Two of the walls between the ports of an SFP+ cage are of this kind, which makes 100,000 a year. With x from the mouth and z from the roof's outer face, the wall fills a 0.25 mm gap between ports, from a roof (z 0 to 0.25) to a floor (z 9.2 to 9.45, ending at x 30.3), and ends at a rear cover at x 48.8; it must tie all three together, through roof slots 0.35 wide at x 0.7 to 3.6, 13 to 15.5, 27 to 29.5 and 41 to 43.5, floor slots at x 0.7 to 2.4, 8.35 to 9.25, 10.8 to 12.8, 20.8 to 22.8 and 23.35 to 26.05, and a cover slot 2.8 high at z 5.9. The board at z 9.8 has plated holes of 0.95 to 1.05 mm at x 11.8, 21.8, 31.8, 39.3 and 44.3 and a hole for a plain leg 0.6 mm wide at x 34.6, EMI bands 0.05 thick lie on roof and floor from the mouth to x 9.2, a spring spine 0.22 thick crosses the rear edge at z 7.9 to 8.8, and a spring's push, from x 46.8 at mid-port, must reach the module's rear end, which travels to x 47.5.

The gap sets the strip at 0.25 mm. I choose phosphor bronze, nickel plated, since the piece that passes the push to the module is a leaf bent from the wall's own rear edge, 2.2 mm wide. Slits about 4.6 mm long free its root, so that the strip of wall between them bends along with it.

Three hooks drop through the roof slots and slide 1.25 mm forward. Flush tenons at the mouth can be laser-spotted. Three tabs go through the floor and one through the rear cover, and are folded at assembly on a 0.5 mm inside radius. That strains the strip by 0.25 / 1.25 = 20 %, so reliefs beside each root let it bend without tearing. The blank lies at 45 degrees in the progressive die, because tabs and leaf bend about different axes and neither may bend along the grain.

The pins have eyes 1.25 mm wide and seat on shoulders. A notch takes the spring's spine.

CAD program (FreeCAD, mm):

```python
"""Divider A. Wall between two ports: it hooks into the roof, and its tabs fold over EMI band, floor and rear cover."""

import FreeCAD as App
import Part
from FreeCAD import Vector
from math import cos, pi, radians, tan

PORT_H = 8.95
DEPTH = 48.8
T, R = 0.25, 0.25  # strip, and the corner radius of shoulders and leg
BRONZE_R = 0.5  # shell, dividers and floor carry springs, and their hard strip takes no tighter bend
FLOOR_Z = T + PORT_H
HEIGHT = FLOOR_Z + T
PLAY = 0.1
SLIP = 0.05
PUNCH_R = 0.15
DATUM_X = 41.8  # the connector's pegs
SEAT_Z = HEIGHT + T + PLAY  # the shoulders keep the folded tabs off the board; 9.8 is the most that INF-8074i allows
PIN_L, SHOULDER_W, NECK_W, TIP_W = 2.05, 1.8, 0.6, 0.35
EYE_Z, EYE_L, EYE_W, BEAM = SEAT_Z + 1, 1.8, 1.25, 0.3
LEG_X, LEG_W, LEG_Z = DATUM_X - 7.2, 0.6, SEAT_Z + 1.1
PIN_X = {"A": [DATUM_X + x for x in (-30, -20, -10, -2.5, 2.5)], "B": [DATUM_X + x for x in (-25, -15, -5, 5)]}
HOLE_X, HOLE_Z, HOLE_D = (33.2, 43), 4, 1.6
TAB_W = 0.7
TAB_REACH = 1.2
TAB_SPREAD = 0.9
TAB_ROOT = 0.4
FRONT_TAB_X, MID_TAB_X = 8.8, {"A": 24.7, "B": 22.2}
END_TAB_Z = 5.9
END_TAB_W = 2
END_TAB_REACH = 1.5
HOOK_X, HOOK_W, HOOK_H = (13, 27, 41), 1.2, 0.65  # hooks in the roof
TENON_X, TENON_W = 0.8, 1.5  # flush tenons in roof and floor at the mouth, under the EMI bands
KICK_Z, KICK_W, KICK_SLIT, KICK_BACK, KICK_KNEE_Y, KICK_KNEE_R = 2.35, 2.2, 0.3, 48.2, 1.5, 0.75
KICK_SLIT_X, KICK_X, KICK_LEAN = 44.2, 44.6, 6  # long slits and a lean at the root let the leaf spring back
KICK_SLOPE, KICK_CREST_Y, KICK_CREST_R = 28, 7.7, 1.3
KICK_HOOK, KICK_HEEL_Y, KICK_TOE, KICK_TOE_TURN = 15, 8.55, 0.85, 15  # a shallow hook leaves room for the bow behind it
BOW_T = 0.22
SPINE_Z = 7.9
SPINE_END = 8.8
BAND_T = 0.05


def face(curves):
    """Flat face inside a closed outline, its curves in order."""
    return Part.Face(Part.Wire([c.toShape() for c in curves]))


def strip(t, path, width):
    """Bent strip along its middle line, width high in z; a corner (u, v, r) has the inside radius r."""
    up = Vector(0, 0, t / 2)
    curves = []
    for line in (path, path[::-1]):  # up the left side, and back down the other
        points = [Vector(p[0], p[1], 0) for p in line]
        ways = [(b - a).normalize() for a, b in zip(points, points[1:])]
        last = points[0] + up.cross(ways[0])
        if curves:
            curves.append(Part.LineSegment(curves[-1].EndPoint, last))
        for i, (a, b) in enumerate(zip(ways, ways[1:]), 1):
            half = a.getAngle(b) / 2
            r = line[i][2] + t / 2
            inward = (b - a).normalize()
            centre = points[i] + inward * (r / cos(half))
            p = points[i] - a * (r * tan(half)) + up.cross(a)
            q = points[i] + b * (r * tan(half)) + up.cross(b)
            curves.append(Part.LineSegment(last, p))
            curves.append(Part.Arc(p, centre - inward * (p - centre).Length, q))
            last = q
        curves.append(Part.LineSegment(last, points[-1] + up.cross(ways[-1])))
    curves.append(Part.LineSegment(curves[-1].EndPoint, curves[0].StartPoint))
    return face(curves).extrude(Vector(0, 0, width))


def span(u0, u1, v0, v1):
    """A rectangle of sheet between two pairs of limits."""
    return Part.makeBox(u1 - u0, T, v1 - v0, Vector(u0, -T / 2, v0))


def rounded(solid, r, top_only=False):
    """Rounds the corners of a piece of sheet, all or just the upper ones."""
    edges = [e for e in solid.Edges if e.BoundBox.YLength > T / 2]
    if top_only:
        edges = [e for e in edges if e.CenterOfMass.z > solid.BoundBox.Center.z]
    return solid.makeFillet(r, edges)


def lens(length, width):
    bottom, top = Vector(0, -T / 2, -length / 2), Vector(0, -T / 2, length / 2)
    arcs = [
        Part.Arc(bottom, Vector(width / 2, -T / 2, 0), top),
        Part.Arc(top, Vector(-width / 2, -T / 2, 0), bottom),
    ]
    return face(arcs).extrude(Vector(0, T, 0))


def shoulder():
    """The standoff that seats on the board."""
    return rounded(span(-SHOULDER_W / 2, SHOULDER_W / 2, FLOOR_Z - BRONZE_R, SEAT_Z), R, top_only=True)


def pin():
    """Eye-of-needle pin on its shoulder."""
    eye = rounded(lens(EYE_L - BEAM, EYE_W - 2 * BEAM), PUNCH_R)
    tip = rounded(span(-TIP_W / 2, TIP_W / 2, EYE_Z, SEAT_Z + PIN_L), T / 2, top_only=True)
    return (
        shoulder()
        .fuse(span(-NECK_W / 2, NECK_W / 2, SEAT_Z, EYE_Z))
        .fuse(tip)
        .fuse(lens(EYE_L, EYE_W).translated(Vector(0, 0, EYE_Z)))
        .cut(eye.translated(Vector(0, 0, EYE_Z)))
    )


def leg():
    """Plain locating leg."""
    return rounded(span(-LEG_W / 2, LEG_W / 2, FLOOR_Z - BRONZE_R, LEG_Z), R, top_only=True)


def pin_row(pattern):
    """The pins and the leg along a side wall or divider."""
    return [leg().translated(Vector(LEG_X, 0, 0))] + [pin().translated(Vector(x, 0, 0)) for x in PIN_X[pattern]]


def kick_out_slits():
    """Frees the root of a kick-out leaf in a wall."""
    root = KICK_SLIT_X + KICK_SLIT / 2
    low, high = KICK_Z - KICK_W / 2, KICK_Z + KICK_W / 2
    a, b, c, d, e, f, g, h = [
        Vector(x, -T / 2, z)
        for x, z in (
            (DEPTH, low - KICK_SLIT),
            (root, low - KICK_SLIT),
            (KICK_SLIT_X, low - KICK_SLIT / 2),
            (root, low),
            (root, high),
            (KICK_SLIT_X, high + KICK_SLIT / 2),
            (root, high + KICK_SLIT),
            (DEPTH, high + KICK_SLIT),
        )
    ]
    outline = [
        Part.LineSegment(a, b),
        Part.Arc(b, c, d),
        Part.LineSegment(d, e),
        Part.Arc(e, f, g),
        Part.LineSegment(g, h),
        Part.LineSegment(h, a),
    ]
    return face(outline).extrude(Vector(0, T, 0))


def kick_out_leaf():
    """Leaf that runs forward across the port from a wall on y = 0, and hooks back to its foot."""
    lean = (KICK_BACK - KICK_X) * tan(radians(KICK_LEAN))
    crest = KICK_BACK - (KICK_CREST_Y - KICK_KNEE_Y) * tan(radians(KICK_SLOPE))
    heel = crest + (KICK_HEEL_Y - KICK_CREST_Y) * tan(radians(KICK_HOOK))
    toe = heel - KICK_TOE * tan(radians(KICK_TOE_TURN))
    path = [(KICK_SLIT_X, 0), (KICK_X, 0, KICK_CREST_R), (KICK_BACK, lean, KICK_KNEE_R), (KICK_BACK, KICK_KNEE_Y, BRONZE_R),
            (crest, KICK_CREST_Y, KICK_CREST_R), (heel, KICK_HEEL_Y, BRONZE_R), (toe, KICK_HEEL_Y + KICK_TOE)]
    return strip(T, path, KICK_W).translated(Vector(0, 0, KICK_Z - KICK_W / 2))


def tab_path(start, level, reach, folded):
    """Middle line (along, aside) of a tab that is folded over a sheet, or stands straight as stamped."""
    if folded:
        return [(start, 0), (level + T / 2, 0, BRONZE_R), (level + T / 2, reach)]
    return [(start, 0), (level + T / 2 + abs(reach) - (2 - pi / 2) * (BRONZE_R + T / 2), 0)]


def floor_tabs(pattern):
    """A divider's tabs through the floor: place, the face that each lies on, and the side that it folds to."""
    middle = MID_TAB_X[pattern]
    return [(FRONT_TAB_X, HEIGHT + BAND_T, -1), (middle - TAB_SPREAD, HEIGHT, -1), (middle + TAB_SPREAD, HEIGHT, 1)]


pattern = "A"
folded = True

tabs = floor_tabs(pattern)
divider = span(0, DEPTH, T, FLOOR_Z).fuse(span(TENON_X, TENON_X + TENON_W, 0, HEIGHT))
for part in pin_row(pattern):
    divider = divider.fuse(part)
divider = divider.removeSplitter().cut(kick_out_slits())
for x in HOOK_X:
    divider = divider.fuse(span(x, x + HOOK_W, -HOOK_H, T)).fuse(span(x - HOOK_W, x + HOOK_W, -HOOK_H, -SLIP))
for x in HOLE_X:
    divider = divider.cut(Part.makeCylinder(HOLE_D / 2, T, Vector(x, -T / 2, HOLE_Z), Vector(0, 1, 0)))

# reliefs
for x, _, _ in tabs:
    relief = span(x - TAB_W / 2 - T, x + TAB_W / 2 + T, FLOOR_Z - TAB_ROOT, FLOOR_Z + TAB_ROOT)
    divider = divider.cut(rounded(relief, PUNCH_R))
end_relief = span(DEPTH - TAB_ROOT, DEPTH + TAB_ROOT, END_TAB_Z - END_TAB_W / 2 - T, END_TAB_Z + END_TAB_W / 2 + T)
divider = divider.cut(rounded(end_relief, PUNCH_R))

divider = divider.cut(span(DEPTH - BOW_T, DEPTH, SPINE_Z - SLIP, SPINE_END + SLIP))  # seat of the kick-out spring
divider = divider.fuse(kick_out_leaf())

for x, level, side in tabs:
    tab = strip(T, tab_path(FLOOR_Z - TAB_ROOT, level, side * TAB_REACH, folded), TAB_W)
    tab.Placement = App.Placement(Vector(x + TAB_W / 2, 0, 0), App.Rotation(Vector(0, 1, 0), -90))
    divider = divider.fuse(tab)

end_tab = strip(T, tab_path(DEPTH - TAB_ROOT, DEPTH + T, END_TAB_REACH, folded), END_TAB_W)
divider = divider.fuse(end_tab.translated(Vector(0, 0, END_TAB_Z - END_TAB_W / 2)))

result = divider.removeSplitter()
Part.show(result)
```
